A flexible coupling in a car's steering needs its soft body. Zero is mid thickness, on the axis.

- Four steel bushes, 13 mm across and 13 mm long, stand at 25 mm radius, 90 degrees apart. Opposite pairs belong to the driving and driven flanges, whose faces lie at ±6.5 mm.
- Four polyester cord loops, 5 mm wide and 1 mm thick, run round neighbouring bushes. Bushes and cords must be held for good.
- Clamping force may not pass through this body.
- It twists 8 degrees either way at about 100 N m. The cords then draw the middle in by about 1.3 mm a side, where a 14.5 mm steel stem passes.
- Everything turns inside an 85 mm circle.
- Heat to 80 C, frost to -40 C, water and salt.
- 20,000 a year.

EPDM rubber is chosen for heat, frost and weather. It is pressed and cured round the bushes and cords. The cure bonds them for good only if the steel is first cleaned and coated with a bonding agent, and the cords are dipped for EPDM. The rubber shrinks by some 1 to 2% as it cools, so the mould is cut larger, by what trial pressings show.

The body is 10 mm thick, giving the cords 2.5 mm of cover on each face. Pads 1 mm high round the bushes bring it to 12 mm there, so the steel stands 0.5 mm proud each side and takes the clamping.

Lobes of 10 mm radius cover the cords where they round the bushes. With the bead on the rim the disc is 71 mm across. Tangent arcs join the lobes.

The 18 mm centre hole leaves 1.75 mm round the stem, more than the 1.3 mm it closes in. The mould parts at mid thickness, where that 0.5 mm bead runs.

The part in CadQuery (millimetres):

```python
"""Disc. z = 0 at the mould's parting, where a bead runs round the rim."""

from math import atan2, cos, sin, sqrt
import cadquery as cq

BOLT_R, LOBE_R, FLANK_R = 25, 10.5, 30
DISC_T, DISC_ROUND, BEAD = 10, 1.5, 0.5
DISC_HOLE, PAD_D, PAD_H = 18, 16.5, 1
BUSH_D = 13
CORD_T, CORD_W = 1, 5  # loops from bush to bush, about 12 N m a degree


def disc_plan(inset=0.0):
    """Four lobes, joined by tangent arcs."""
    reach = (BOLT_R**2 - (FLANK_R - LOBE_R)**2) / (2 * (FLANK_R - LOBE_R) - sqrt(2) * BOLT_R)  # a flank's centre, beyond the axis
    lean = atan2(reach, sqrt(2) * BOLT_R + reach)
    lobe, flank = LOBE_R - inset, (FLANK_R - inset) / sqrt(2)
    x, y = BOLT_R + lobe * cos(lean), lobe * sin(lean)
    plan = cq.Workplane("XY").moveTo(x, -y)
    for c, s in ((1, 0), (0, 1), (-1, 0), (0, -1)):  # cosine and sine of each quarter turn
        quarter = [(BOLT_R + lobe, 0), (x, y), (flank, flank), (y, x)]
        top, lobe_end, middle, flank_end = [(c * px - s * py, s * px + c * py) for px, py in quarter]
        plan = plan.threePointArc(top, lobe_end).threePointArc(middle, flank_end)
    return plan.close()


def make_cord_winding():
    """Four loops, each round two neighbouring bushes, with a collar on each bush."""
    span, width = sqrt(2) * BOLT_R, BUSH_D + 2 * CORD_T
    loop = (
        cq.Workplane("XY", origin=(BOLT_R / 2, BOLT_R / 2, 0))
        .slot2D(span + width, width, 135)
        .extrude(CORD_W / 2, both=True)
        .cut(
            cq.Workplane("XY", origin=(BOLT_R / 2, BOLT_R / 2, 0))
            .slot2D(span - width - 2 * CORD_T, BUSH_D, 135)
            .extrude(CORD_W, both=True)
        )
    )
    winding = loop
    for angle in (90, 180, 270):
        winding = winding.union(loop.rotate((0, 0, 0), (0, 0, 1), angle))
    return winding.cut(
        cq.Workplane("XY").polarArray(BOLT_R, 0, 360, 4).circle(BUSH_D / 2).extrude(CORD_W, both=True)
    )


pads = (
    cq.Workplane("XY")
    .polarArray(BOLT_R, 0, 360, 4)
    .circle(PAD_D / 2)
    .extrude(DISC_T / 2 + PAD_H, both=True)
)
bush_holes = cq.Workplane("XY").polarArray(BOLT_R, 0, 360, 4).circle(BUSH_D / 2).extrude(DISC_T, both=True)

result = (
    disc_plan(BEAD)
    .extrude(DISC_T / 2, both=True)
    .faces("|Z")
    .edges()
    .fillet(DISC_ROUND)
    .union(disc_plan().extrude(BEAD, both=True))
    .union(pads)
    .cut(bush_holes)
    .cut(cq.Workplane("XY").circle(DISC_HOLE / 2).extrude(DISC_T, both=True))
    .cut(make_cord_winding())
)
```
